Design the lid over the elbow motor of a robot's inner arm. The arm is an open-topped box until this part closes it, and about 215 N m of torsion runs along it.

Datum: shoulder axis, z from the arm's deck; the elbow is at x −250. The deck offers M4 threads at (x, ±y): −89, 15; −99, 41; −118, 58.5; −142, −196 and −250, 60.5; −302.4, 30.3. Two 4 mm dowels stand 4 mm proud at x −160 and −232, y +60.5. A foam seal 4 mm wide, 1 mm proud, rings an opening 105 mm wide.

The motor, 60 mm square at x −150, reaches z 71; its plugs reach y −42. The harness needs room up to about z 25 over the elbow.

The arm sweeps under a plate at z 93, from which the heads of its M8 mounting screws hang down to about z 85, and a gear of 71 mm radius hangs round the shoulder axis. 300 a year.

The lid has to carry shear, so it is metal and sits metal to metal on the deck. A sand casting in A356, heat-treated to T6, gives the rounded shell; only foot and screw seats are milled.

The wall is 3.5 mm. At the low end the closed section holds about 10,400 mm², so 215 N m makes a shear flow of 10 N/mm, or 3 MPa. With screws 54 mm apart each carries about 560 N, which friction under a well-tightened M4 just holds. The dowels back it up: one stands in a round hole, the other in a slot that points at the first, so both always go in.

The foot is 4.5 mm thick and reaches 11.5 mm out from the wall, under the screw heads. The roof is 79.5 mm high over the motor, which leaves 5 mm inside at the motor's middle, about 3 mm at its edges, and 13.5 mm under the plate, but only about 5.5 mm under the heads of its mounting screws. Toward the elbow it slopes down, as only the harness is there. The sides have 1 degree of draft.

CAD program (CadQuery, mm):

```python
"""Hump cover."""

import math
import cadquery as cq


def circle_of(d, count, start=0, at=(0, 0)):
    """Evenly spaced points on a bolt circle."""
    angles = [math.radians(start + 360 * k / count) for k in range(count)]
    return [(at[0] + d / 2 * math.cos(a), at[1] + d / 2 * math.sin(a)) for a in angles]


def rows_of(xs, y):
    """Points at each x, on both sides of the middle plane."""
    return [(x, side * y) for x in xs for side in (-1, 1)]


LINK = 250
DRAFT = 1
CAST_R = 2  # inside the castings
CLEAR = {3: 3.4, 4: 4.5, 5: 5.5, 6: 6.6}
COUNTERBORE = {3: 6, 4: 8, 5: 9.5}
DOWEL = 4
DOWEL_SLOT = (DOWEL + 1, DOWEL + 0.03)  # the second dowel of a pair stands in a slot that points at the first
ARM_R = 67
HUMP_R, HUMP_CORNER, HUMP_END, HUMP_FOOT, HUMP_EDGE = 54, -119, -94, 11.5, 4
HUMP_WALL, HUMP_FOOT_T, HUMP_SPOT = 3.5, 4.5, 0.5
HUMP_ROOF = [(-310, 24), (-280, 29.5), (-260, 35), (-240, 45), (-220, 59), (-200, 71), (-184, 77), (-160, 79.5), (-140, 79.5)]
HUMP_KNEE, HUMP_KNEE_R, HUMP_TAIL = -130, 25, (-88, 72)
HUMP_ROW = 60.5
HUMP_SCREWS = (rows_of((-142, -196, -LINK), HUMP_ROW) + circle_of(2 * HUMP_ROW, 6, 30, (-LINK, 0))[2:4]
               + rows_of((-118,), 58.5) + rows_of((-99,), 41) + rows_of((-89,), 15))
HUMP_DOWELS = [(-160, HUMP_ROW), (-232, HUMP_ROW)]
HUMP_SEAT = HUMP_FOOT_T - HUMP_SPOT


def boss(points, d, z0, z1):
    return cq.Workplane("XY", origin=(0, 0, z0)).pushPoints(points).circle(d / 2).extrude(z1 - z0)


def hump_plan(grow=0):
    """The hump's outline, with its two corners rounded to 25."""
    corner_r = 25
    bulge = HUMP_END - HUMP_CORNER
    end_r = (HUMP_R**2 + bulge**2) / (2 * bulge)
    end_x = HUMP_END - end_r  # centre of the end arc
    corner_y = HUMP_R - corner_r
    corner_x = end_x + math.sqrt((end_r - corner_r)**2 - corner_y**2)
    a = math.atan2(corner_y, corner_x - end_x)
    x, y = end_x + (end_r + grow) * math.cos(a), (end_r + grow) * math.sin(a)
    side = HUMP_R + grow
    return (
        cq.Workplane("XY")
        .moveTo(-LINK, side)
        .threePointArc((-LINK - side, 0), (-LINK, -side))
        .lineTo(corner_x, -side)
        .tangentArcPoint((x, -y), relative=False)
        .threePointArc((HUMP_END + grow, 0), (x, y))
        .tangentArcPoint((corner_x, side), relative=False)
        .close()
    )


def hump_body(wall=0):
    """The hump over the elbow motor; with wall, the room inside it."""
    roof = [(x, z - wall * math.hypot(1, (after[1] - before[1]) / (after[0] - before[0])))
            for before, (x, z), after in zip(HUMP_ROOF[:1] + HUMP_ROOF, HUMP_ROOF, HUMP_ROOF[1:] + HUMP_ROOF[-1:])]
    tail = (HUMP_TAIL[0], HUMP_TAIL[1] - wall)
    top = roof[-1][1]
    slope = math.atan2(top - tail[1], tail[0] - HUMP_KNEE)
    reach = (HUMP_KNEE_R - wall) * math.tan(slope / 2)
    profile = (
        cq.Workplane("XZ")
        .spline(roof, tangents=[(1, 0.15), (1, 0)])
        .lineTo(HUMP_KNEE - reach, top)
        .tangentArcPoint((HUMP_KNEE + reach * math.cos(slope), top - reach * math.sin(slope)), relative=False)
        .lineTo(*tail)
        .lineTo(tail[0], -1)
        .lineTo(roof[0][0], -1)
        .close()
        .extrude(ARM_R, both=True)
    )
    # the edges between the roof and the walls
    return (
        hump_plan(-wall)
        .extrude(HUMP_ROOF[-1][1] + 5, taper=DRAFT)
        .intersect(profile)
        .edges("not |Y")
        .filter(lambda e: e.BoundingBox().zmin > 10)
        .fillet(CAST_R if wall else HUMP_EDGE)
    )


def hump_outside():
    return (
        hump_plan(HUMP_FOOT)
        .extrude(HUMP_FOOT_T, taper=3)
        .faces(">Z")
        .edges()
        .fillet(1)
        .union(hump_body())
        .edges(cq.selectors.BoxSelector(
            (-LINK - HUMP_R - 1, -HUMP_R - 1, HUMP_FOOT_T - 0.5),
            (HUMP_END + 1, HUMP_R + 1, HUMP_FOOT_T + 0.5),
            boundingbox=True,
        ))
        .fillet(CAST_R)
    )


result = (
    hump_outside()
    .cut(hump_body(HUMP_WALL))
    .cut(boss(HUMP_SCREWS, CLEAR[4], 0, HUMP_FOOT_T))
    .cut(boss(HUMP_SCREWS, COUNTERBORE[4], HUMP_SEAT, HUMP_FOOT_T + CAST_R))
    .cut(boss(HUMP_DOWELS[:1], DOWEL, 0, HUMP_FOOT_T))
    .cut(cq.Workplane("XY").pushPoints(HUMP_DOWELS[1:]).slot2D(*DOWEL_SLOT).extrude(HUMP_FOOT_T))
)
```
